- A small arm on a servo's output. Through a flat link it tilts a robot's hand or head.
- Datum: middle of the servo's output face.
- Servo face: 28 mm across, pilot 11.5 by 1.5 high, four M3 threads on a 20 circle at 45°.
- The link is 3 mm thick and pivots 18 mm from the axis on a 7 mm shoulder screw, with an M5 thread 3.5 long and a head 1.4 high.
- The link sweeps across the arm's outer face, 0.3 mm away from it.
- A fixed wall stands 9.5 mm from the servo's face; arm, link and screw head must fit before it.
- Torque 5 N m for long, 11 at peak; travel ±60° from the position where arm and link are square.
- Needed: 150 a year.

Depth is what is scarce. Link, gap and screw head leave little more than 4 mm before the wall, so the arm is a flat plate 4 mm thick. That just holds the 3.5 mm of M5 thread.

The link passes 0.3 mm away, so nothing may stand proud. The four M3 screws have low heads, 2 mm high, sunk flush.

At 60° the link pulls with 11 / (0.018 × cos 60°) = 1.2 kN. That calls for 7075, for the thread above all. A radius of 5.8 round it leaves 3.3 mm of wall. The round end at the servo has a radius of 14.5, which leaves 1.25 mm outside the counterbores. Straight flanks join the two.

The 11.5 bore fits the servo's pilot and keeps the 18 mm radius true. The plate is milled, tumbled and anodised.

CAD program (OpenSCAD, mm):

```openscad
// Gimbal crank.

$fn = 96;

eps = 0.01;

// M3 screws
M3_CLEARANCE = 3.4;
M3_COUNTERBORE = 6.5;

// Gimbal servo, output face on z = 0
HUB_D = 28;
OUT_PCD = 20;
PILOT = 11.5;

GIMBAL_CRANK = 18;
GIMBAL_T = 4;
GIMBAL_PIN_M = 5;
GIMBAL_EYE = 5.8;
CRANK_R = HUB_D / 2 + 0.5;
SINK = 2;

module bolt_circle(pcd, count, start = 0) {
    for (k = [0 : count - 1])
        rotate([0, 0, start + 360 * k / count])
            translate([pcd / 2, 0, 0])
                children();
}

// The outline that a belt takes round the hub and the eye.
module belt() {
    hull() {
        circle(r = CRANK_R);
        translate([GIMBAL_CRANK, 0])
            circle(r = GIMBAL_EYE);
    }
}

// Clearance holes and counterbores.
module clear() {
    translate([0, 0, SINK - GIMBAL_T - eps])
        cylinder(d = M3_CLEARANCE, h = GIMBAL_T - SINK + 2 * eps);
    translate([0, 0, -GIMBAL_T - eps])
        cylinder(d = M3_COUNTERBORE, h = SINK + eps);
}

module through_hole(d) {
    translate([0, 0, -GIMBAL_T - eps])
        cylinder(d = d, h = GIMBAL_T + 2 * eps);
}

module crank() {
    difference() {
        translate([0, 0, -GIMBAL_T])
            linear_extrude(height = GIMBAL_T)
                belt();
        bolt_circle(OUT_PCD, 4, 45)
            clear();
        translate([GIMBAL_CRANK, 0, 0])
            through_hole(GIMBAL_PIN_M);
        through_hole(PILOT);
    }
}

crank();
```
